A drone's arm plugs into its hub by this piece, which customers pull out and push in at every job. Distances run outward along the arm from the datum x = 0; y is sideways, z up.

- Socket: bore 36 mm from x = -10 to 18, then 38 mm to its mouth at x = 50. A 4.3 mm slit on the -y side runs out to the mouth.
- A 6 mm lock pin passes vertically at x = 24, y = -19.
- Arm tube: 30 mm outside, starting at x = 42, with a vertical M4 bolt in a 6 mm sleeve, 34 mm long, at x = 66.
- Electrical plug: seats at x = -4 on two M2.5 screws at y = ±15.5; its body is 20 x 10 mm, a round board 25 mm across sits behind it from x = -1 to 0, and its leads run into the tube.
- A 2.5 mm coding pin goes in any of four places, y = ±10, z = ±11.5.
- An O-ring 32 x 2 must keep rain from the contacts and survive the slit.
- Load: 200 N upward at x = 429.
- 400 a year.

At the tube's bolt the load bends the root by 200 × 0.363 = 72.6 N m. With the hole and flats taken off, the section there is about 1,460 mm³, so it sees 50 MPa. 7075 carries that easily and, hard anodised, resists wear from repeated plugging. Everything main is round, so it is turned, then milled for groove, flats and holes.

The spigot fills the socket over 54 mm with 0.07 mm of play before anodising. A 42 mm collar stops it at the mouth.

The O-ring groove lies at x = 6, inboard of the step. The ring passes the slit in the wider bore untouched and is squeezed only in the 36 mm bore.

A 4 mm dowel at x = 35 stands out into the slit and sets the angle before the contacts meet. Its seat is drilled to y = -12, 1 mm past the wall of the 26 mm bore and outboard of the O-ring, so rain could creep past a dowel pressed in dry to the contacts. It is therefore pressed in with retaining compound all round, which seals it over some 5 mm; what squeezes through is wiped out of the bore before the plug and its leads go in. A side groove lets the lock pin hold the arm in. The tube is bonded 35 mm deep in a 30.2 mm bore, with flats 34 mm apart for the bolt's head and nut.

The part in FreeCAD (millimetres):

```python
"""Arm root."""

import FreeCAD as App
import Part
from FreeCAD import Vector

PITCH = {2: 0.4, 2.5: 0.45, 3: 0.5, 4: 0.7, 5: 0.8, 6: 1.0}  # ISO 261 coarse
LEAD_IN = 0.5
BOND = 0.2  # play of a bonded tube in its socket
CRUSH_D = 6
CRUSH_L = 34
CROSS_HOLE = CRUSH_D + 0.2
DOWEL_D, DOWEL_L = 4, 8  # ISO 2338 m6
PIN_GRIP, REAM_STOCK = 0.02, 0.2
TUBE_D = 30
BARREL_L = 50
SPIGOT_D, SPIGOT_PLAY, SPIGOT_END, SPIGOT_BORE = 36, 0.07, -4, 26  # the hard anodising takes 0.03 of the play
SHANK_D, STEP_X = 38, 18  # outboard of the step the bore is wider than the O-ring, which so passes the slit and the socket's window for the lock pin untouched
PIN_D = 6
PIN_AT = (24, -19)
KEY_X, KEY_TIP = 35, 21.5  # a dowel in the slit
CODE_AT = (10, 11.5)
CODE_D = 2.5
CODE_DEPTH = 7
SEAL_X, SEAL_W, SEAL_D = 6, 2.7, 32.6  # groove for an O-ring 32 x 2
COLLAR_D, COLLAR_L = 42, 4
SLEEVE_D, SLEEVE_FLAT, FLAT_L = 35, CRUSH_L / 2, 10
ROOT_END, TUBE_START, ROOT_BOLT = 77, 42, 66
PLUG_SCREW = 15.5
X = Vector(1, 0, 0)
Y = Vector(0, 1, 0)
Z = Vector(0, 0, 1)


def corners(x, y):
    return [(x, y), (-x, y), (-x, -y), (x, -y)]


def outline(points):
    """A closed polygon, here the half section (x, radius) of a turned piece."""
    vertices = [Vector(x, r, 0) for x, r in points]
    return Part.Face(Part.makePolygon(vertices + vertices[:1]))


def tapped(size, depth, at, direction):
    """A blind tapped hole, drilled two and a half pitches deeper than its thread."""
    return [drilled(size, depth, at, direction),
            drilled(size - PITCH[size], depth + 2.5 * PITCH[size], at, direction)]


def drilled(d, depth, at, direction):
    return Part.makeCylinder(d / 2, depth, at, direction)


def reamed(d, depth, at, direction):
    """A seat for a pressed pin; the reamer stops short, and leaves the pin a shoulder. The key's drill breaks into the bore, so retaining compound seals the key in."""
    return [drilled(d - PIN_GRIP, depth, at, direction),
            drilled(d - REAM_STOCK, depth + 1.5, at, direction)]


PLUG_DEPTH = 6.5


def bolt_flats(x):
    """Seats for the head and the nut of a cross bolt."""
    return [Part.makeBox(FLAT_L, 20, 2, Vector(x - FLAT_L / 2, -10, SLEEVE_FLAT)),
            Part.makeBox(FLAT_L, 20, 2, Vector(x - FLAT_L / 2, -10, -SLEEVE_FLAT - 2)),
            drilled(CROSS_HOLE, 2 * SLEEVE_FLAT, Vector(x, 0, -SLEEVE_FLAT), Z)]


SPIGOT_R, SHANK_R = (SPIGOT_D - SPIGOT_PLAY) / 2, (SHANK_D - SPIGOT_PLAY) / 2
SEAL = [(SEAL_X, SPIGOT_R), (SEAL_X, SEAL_D / 2), (SEAL_X + SEAL_W, SEAL_D / 2), (SEAL_X + SEAL_W, SPIGOT_R)]
SPIGOT = [(SPIGOT_END + 3 * LEAD_IN, SPIGOT_R), *SEAL, (STEP_X + LEAD_IN, SPIGOT_R), (STEP_X + 4 * LEAD_IN, SHANK_R), (BARREL_L, SHANK_R), (BARREL_L, COLLAR_D / 2)]

collar_end = BARREL_L + COLLAR_L
tube_r = (TUBE_D + BOND) / 2
section = [(SPIGOT_END, SPIGOT_BORE / 2), (SPIGOT_END, SPIGOT_R - LEAD_IN), *SPIGOT, (collar_end - 2, COLLAR_D / 2),
           (collar_end, COLLAR_D / 2 - 2), (collar_end, SLEEVE_D / 2), (ROOT_END - LEAD_IN, SLEEVE_D / 2), (ROOT_END, SLEEVE_D / 2 - LEAD_IN),
           (ROOT_END, tube_r + LEAD_IN), (ROOT_END - LEAD_IN, tube_r), (TUBE_START, tube_r), (TUBE_START, SPIGOT_BORE / 2)]
root = outline(section).revolve(Vector(0, 0, 0), X, 360)

# the lock pin's groove
groove_w = PIN_D + 0.2
cuts = [Part.makeBox(groove_w, PIN_D, SHANK_D,
                     Vector(PIN_AT[0] - groove_w / 2, PIN_AT[1] - PIN_D / 2 + 0.1, -SHANK_D / 2))]
cuts += reamed(DOWEL_D, DOWEL_L, Vector(KEY_X, -KEY_TIP, 0), Y)
for y, z in corners(*CODE_AT):
    cuts += reamed(CODE_D, CODE_DEPTH, Vector(SPIGOT_END, y, z), X)
for y in (-PLUG_SCREW, PLUG_SCREW):
    cuts += tapped(2.5, PLUG_DEPTH, Vector(SPIGOT_END, y, 0), X)
cuts += bolt_flats(ROOT_BOLT)

for tool in cuts:
    root = root.cut(tool)

result = root.removeSplitter()
Part.show(result)
```
